- Rear end of a fogger's barrel jacket, to which the removable burner is fixed.
- Datum: the barrel's axis. The jacket is a tube, 114 mm outside with a 1 mm wall.
- The burner's cover plate is 114 mm across and 2 mm thick, with six 4.5 mm holes on a 51.5 mm radius.
- The burner, up to 70 mm across, draws out through this part.
- It weighs about 2 kg, and a loose support steadies its front end. The manifold and carburettors, about 1.6 kg more, hang on its rear end.
- The contractor takes it out with hand tools whenever soot has to be cleared.
- Hot, sooty and often damp.
- Yearly number: 60.

A 1 mm tube has no edge to screw into, so this ring gives it one. It matches the jacket's 114 mm and is welded to its end.

The bore could be anything above 70 mm. I choose 92 mm, which puts the screw circle in the middle of an 11 mm wide land: 3.5 mm of metal remains on each side of every hole, and the burner comes out with 11 mm to spare all round.

The thickness follows from the thread. At 4 mm, an M4 screw engages over its own diameter, nearly six turns, enough for a 2 kg burner and 1.6 kg of manifold and carburettors, held by six. Loose nuts behind the ring would be out of reach once the jacket is on. The material is stainless 304, like any part here that must be welded and stay free of scale. The ring is laser-cut; the holes are drilled and tapped.

The part in build123d (millimetres):

```python
"""Jacket flange."""

from functools import cache
from build123d import *

JACKET_D = 114
JACKET_FLANGE_BORE, JACKET_FLANGE_T, JACKET_SCREW_R, JACKET_SCREWS = 92, 4, 51.5, 6  # the burner draws out here


def annulus(d, bore):
    with BuildSketch() as ring:
        Circle(d / 2)
        Circle(bore / 2, mode=Mode.SUBTRACT)
    return ring.sketch


@cache
def make_jacket_flange():
    with BuildPart() as flange:
        extrude(annulus(JACKET_D, JACKET_FLANGE_BORE), amount=JACKET_FLANGE_T)
        with PolarLocations(JACKET_SCREW_R, JACKET_SCREWS):
            Hole(4 / 2)
    return flange.part


result = make_jacket_flange()
```
